This piece is the rear wall of a 1U power distribution box and carries everything electrical. From the middle of its outer face, seen from behind, it receives twin-outlet bodies of 48.6 × 33 mm at x = -156.5, -89 and -21.5, single-outlet bodies of 38 × 30 at 37 and 91.5, a 12 mm breaker neck with a flat 5.3 to the right of its axis at 135, an M4 bonding point at 155.5 and an inlet body of 24 × 32 at 180.5. An M4 earth stud stands on the bottom at x = 155.5, 17 mm in. A cord tray takes M3 screws at x = ±207, y = 6 and -14. The piece closes a cover 41.65 mm high inside and 429 mm between its end seats, where M4 screws enter at y = ±11, 5.5 mm in. Plugs push with 150 N and pull with 60 N. 20,000 a year are needed, for dry rooms.

The push governs. Across 429 mm, 150 N in the middle gives 16,100 N·mm, which a flat 1 mm sheet cannot carry. Lips 25 mm deep at top and bottom raise the section through the largest window to about 243 mm³, and the stress falls to 66 MPa.

The piece is stamped and folded from 1 mm galvanised steel and powder coated, with threads and earth points masked. Each lip has a flap 15 mm wide at either end, folded toward the middle, and these four flaps take the cover's screws across the line of push. One millimetre of sheet is too little thread, so collars are drawn inward: 1.2 mm for M4 and 1.1 mm for M3.

Windows have 0.2 mm of play a side before coating. The outside is 428.7 × 41.05 mm, which leaves 0.15 mm at each end seat and 0.3 mm above and below for paint and scatter in the bends.

The part in FreeCAD (millimetres):

```python
"""Chassis."""

import math
import FreeCAD as App
import Part
from FreeCAD import Vector

WIDTH = 432
HEIGHT = 44.45 - 0.8
T = 1
SCREW_PITCH = 22
SCREW_INSET = 5.5
SEAT_DEPTH = 0.5
COLLAR = {3: 1.1, 4: 1.2}  # M3 and M4 threads are tapped in drawn collars of this height
CHASSIS_PLAY, END_PLAY = 0.3, 0.15  # above and below, and at each seat, for powder and the bends' scatter
CHASSIS_WIDTH, CHASSIS_HEIGHT = WIDTH - 2 * (T + SEAT_DEPTH + END_PLAY), HEIGHT - 2 * (T + CHASSIS_PLAY)
CHASSIS_BEND, LIP, FLAP, FLAP_WIDTH = 0.8, 25, 16, 15  # the lips carry a hand's push on a plug to the flaps at their ends
TRAY_HOLES = [(x, y) for x in (-207, 207) for y in (6, -14)]  # for a cord tray
TRAY_THREAD, CLINCH_HOLE = 3, 5.4
BREAKER_X, EARTH_X, INLET_X = 135, 155.5, 180.5
STUD_DEPTH = 17  # the earth stud stands on an unpainted patch of the lower lip
CUT_PLAY, CUT_CORNER, NECK_PLAY = 0.2, 1, 0.2  # before coating
WALL = 1.5
C13 = dict(at=(-156.5, -89, -21.5), sockets=(-11.8, 11.8), groove=(22, 30))  # IEC 60320 C13, 10 A, in pairs
C19 = dict(at=(37, 91.5), sockets=(0,), groove=(35, 27))  # IEC 60320 C19, 16 A
C20 = dict(at=(INLET_X,), sockets=(0,), groove=(21, 29))  # IEC 60320 C20, 16 A
NECK = 12
NECK_FLAT = 5.3


def channel(span, depth, length, bend):
    """A face of sheet under y = 0 with two folded sides, centred along z."""
    fold = bend + T
    outer, inner, flat = span / 2, span / 2 - T, span / 2 - fold
    z = fold - length / 2

    def line(x1, y1, x2, y2):
        return Part.LineSegment(Vector(x1, y1, z), Vector(x2, y2, z)).toShape()

    def arc(side, radius):
        middle = radius * math.sqrt(0.5)
        return Part.Arc(
            Vector(side * (flat + radius), -fold, z),
            Vector(side * (flat + middle), middle - fold, z),
            Vector(side * flat, radius - fold, z),
        ).toShape()

    wire = Part.Wire([
        line(-outer, -depth, -outer, -fold),
        arc(-1, fold),
        line(-flat, 0, flat, 0),
        arc(1, fold),
        line(outer, -fold, outer, -depth),
        line(outer, -depth, inner, -depth),
        line(inner, -depth, inner, -fold),
        arc(1, bend),
        line(flat, -T, -flat, -T),
        arc(-1, bend),
        line(-inner, -fold, -inner, -depth),
        line(-inner, -depth, -outer, -depth),
    ])
    return Part.Face(wire).extrude(Vector(0, 0, length - 2 * fold))


def inside_end(width, side, y, depth):
    """A place on the inner face of a folded end, and the direction into the box."""
    return Vector(side * (width / 2 - T), y, -depth), Vector(-side, 0, 0)


FLAP_THREADS = [inside_end(CHASSIS_WIDTH, side, y * SCREW_PITCH / 2, SCREW_INSET) for side in (-1, 1) for y in (-1, 1)]
TRAY_THREADS = [(Vector(x, y, -T), Vector(0, 0, -1)) for x, y in TRAY_HOLES]


def cut_out(kind):
    """Width and height of the window that a connector snaps into."""
    rim = 2 * (WALL + CUT_PLAY)
    return kind["groove"][0] + 2 * kind["sockets"][-1] + rim, kind["groove"][1] + rim


def neck_section(x, play=0):
    """The breaker's neck, whose flat keeps it from turning."""
    radius, flat = NECK / 2 + play, NECK_FLAT + play
    half = math.sqrt(radius**2 - flat**2)
    start, end = Vector(x + flat, -half, 0), Vector(x + flat, half, 0)
    arc = Part.Arc(start, Vector(x - radius, 0, 0), end)
    return Part.Face(Part.Wire([arc.toShape(), Part.LineSegment(end, start).toShape()]))


fold = CHASSIS_BEND + T
body = channel(CHASSIS_HEIGHT, LIP, CHASSIS_WIDTH, CHASSIS_BEND)
body.Placement = App.Placement(Vector(0, 0, 0), App.Rotation(Vector(0, 1, 0), Vector(0, 0, 1), Vector(1, 0, 0)))
face_width = CHASSIS_HEIGHT - 2 * fold
face = Part.makeBox(CHASSIS_WIDTH, face_width, T, Vector(-CHASSIS_WIDTH / 2, -face_width / 2, -T))
flaps = channel(CHASSIS_WIDTH, FLAP, FLAP_WIDTH + 2 * fold, CHASSIS_BEND).translated(
    Vector(0, CHASSIS_HEIGHT / 2, -fold - FLAP_WIDTH / 2)
)
chassis = body.fuse(face).fuse(flaps).fuse(flaps.rotated(Vector(0, 0, 0), Vector(0, 0, 1), 180)).removeSplitter()

chassis = chassis.cut(
    Part.makeCylinder(4 / 2, T, Vector(EARTH_X, -CHASSIS_HEIGHT / 2, -STUD_DEPTH), Vector(0, 1, 0))
)
for kind in (C13, C19, C20):
    width, height = cut_out(kind)
    for x in kind["at"]:
        window = Part.makeBox(width, height, T, Vector(x - width / 2, -height / 2, -T))
        corners = [edge for edge in window.Edges if edge.BoundBox.ZLength > T / 2]
        chassis = chassis.cut(window.makeFillet(CUT_CORNER, corners))
chassis = chassis.cut(neck_section(BREAKER_X, NECK_PLAY).extrude(Vector(0, 0, -T)))
chassis = chassis.cut(Part.makeCylinder(CLINCH_HOLE / 2, T, Vector(EARTH_X, 0, -T)))

for places, size in ((FLAP_THREADS, 4), (TRAY_THREADS, TRAY_THREAD)):
    for place, inward in places:
        chassis = chassis.fuse(Part.makeCylinder((size + T) / 2, COLLAR[size], place, inward))
        chassis = chassis.cut(Part.makeCylinder(size / 2, 4 * T, place - inward * (2 * T), inward))

result = chassis.removeSplitter()
Part.show(result)
```
